One small hinge pin is to serve two places on a pool cleaner, two pins at each, so 240,000 a year. All distances are from the face on which its head rests.

Lid latch: a 2.97 mm hole through the lid's plastic boss and the wall it stands against, from 0 to 8.3, then the latch's lug with a free 3.25 mm hole from 11.2 to 13.8.

Dirt basket: a 2.97 mm hole from 0 to 7.0, then the cover's knuckle with a free 3.25 mm hole from 7.3 to 14.3.

The worst load is someone tugging at the shut lid with 50 N, which puts 25 N across each latch pin at its lug. The pins are always wet, in chlorinated or salt water, and must not work loose. They are pushed in by hand tool from one side.

The holes set the diameter at 3 mm: tight in the boss, free in the moving part. The strength agrees. At the latch, 25 N acts 4.2 mm beyond the tight hole, and 105 N mm / 2.65 mm³ gives 40 MPa. A 2 mm pin would see 134 MPa, which leaves a factor of only 1.5 to the 205 at which soft 316 yields.

A length of 16 mm passes right through the deeper of the two free holes, which ends at 14.3. Using the same pin at the latch costs only a little spare length.

The head, 4.5 mm across and 0.9 high, stops the pin at the right depth. Knurling under it bites into the plastic boss and holds the pin, and the tip is tapered to find the hole. A plain shank would be only 0.03 mm thicker than the hole, a grip that plastic loses in time. So straight knurling is rolled over the first 6 mm under the head, raised to 3.15 mm across, and its ridges sink 0.09 mm into the plastic all round. It ends inside the tight hole at both places, which is 7.0 mm deep or more, and so stays clear of the moving parts. At this quantity, heading from wire wastes almost no metal, and 316 bears the salt.

The model, in CadQuery:

```python
"""Latch pin."""

import math

import cadquery as cq

LATCH_PIN_SIZE = (3, 16)
PIN_KNURL = (6, 3.15, 20)  # its length, its size across the ridges, and their number


def turned(corners):
    """A solid of revolution about z through corners (r, z)."""
    return cq.Workplane("XZ").polyline(corners).close().revolve(360, (0, 0, 0), (0, 1, 0))


def pin_profile(d, length):
    """(r, z) of a headed pin, which hangs from z = 0; under its head is only the core of its knurling."""
    r, head, high = d / 2, 0.75 * d, 0.3 * d
    return [(0, -length), (r - 0.3, -length), (r, 0.6 - length), (r, -PIN_KNURL[0]), (r - 0.1, -PIN_KNURL[0]), (r - 0.1, 0),
            (head, 0), (head, high - 0.3), (head - 0.3, high), (0, high)]


def knurling(d):
    """Straight ridges under a pin's head; rolling raises them as far above the shank as it sinks the grooves."""
    length, size, ridges = PIN_KNURL
    corners = [(r * math.cos(math.pi * k / ridges), r * math.sin(math.pi * k / ridges))
               for k, r in enumerate((size / 2, d - size / 2) * ridges)]
    return cq.Workplane("XY", origin=(0, 0, -length)).polyline(corners).close().extrude(length)


result = turned(pin_profile(*LATCH_PIN_SIZE)).union(knurling(LATCH_PIN_SIZE[0]))
```
